A steel plunger is pulled 2.8 mm forward into a fixed steel core. It needs a pin on its nose that keeps it centred and ends the stroke.

Zero is the flat end of the nose, 5.8 mm across, with the plunger at rest. A 2.90 mm hole runs 4.3 mm back from there. The core's flat floor, 6.0 mm across, lies 3.7 mm forward, and a 3.03 mm bore goes 6.5 mm deeper. Beside the nose, the tapered pole faces have at least 0.12 mm of air and must not rub.

The main pole faces lie 2.2 mm back on the plunger and 0.75 mm forward on the core. They must stop 0.15 mm apart, and the plunger must drop off when the current ends. The pull is at most about 85 N, with the coil at -25 °C. Its copper can reach 145 °C. Make 300,000 yearly.

Brass is not magnetic, so a brass stop keeps an air gap in the magnet and the plunger can let go.

The stop is a collar 0.9 mm thick: 3.7 mm to the core's floor less 2.8 mm of stroke. That leaves the required 0.15 mm between the main faces. At 5 mm across, the collar fits the 6.0 mm floor and bears on 12.4 mm² around the bore, so 85 N gives 85 / 12.4 = 6.9 MPa.

The front shank, 2.95 × 5.3 mm, has 0.04 mm of play on each side, less than the 0.12 mm beside the pole faces. At rest 2.5 mm of it is already in the core, and at the end of the stroke 1.2 mm of bore is left.

The rear shank is knurled and pressed 4 mm into the plunger. The collar takes only 2.6 mm of shank length to form, under one diameter, so it can be headed in one blow.

CAD program (FreeCAD, mm):

```python
"""Guide pin."""

import FreeCAD as App
import Part
from FreeCAD import Vector

GUIDE_D = 2.95
GUIDE_L = 5.3
GUIDE_GRIP = 4
STOP_D = 5
STOP_H = 0.9
GUIDE_PROFILE = [(0, -GUIDE_GRIP), (GUIDE_D / 2 - 0.2, -GUIDE_GRIP), (GUIDE_D / 2, 0.5 - GUIDE_GRIP), (GUIDE_D / 2, 0), (STOP_D / 2, 0), (STOP_D / 2, STOP_H), (GUIDE_D / 2, STOP_H),
                 (GUIDE_D / 2, STOP_H + GUIDE_L - 0.5), (GUIDE_D / 2 - 0.3, STOP_H + GUIDE_L), (0, STOP_H + GUIDE_L)]

points = [Vector(x, 0, z) for x, z in GUIDE_PROFILE]
profile = Part.Face(Part.makePolygon(points + [points[0]]))
piece = profile.revolve(Vector(0, 0, 0), Vector(0, 0, 1), 360)

result = piece
Part.show(result)
```
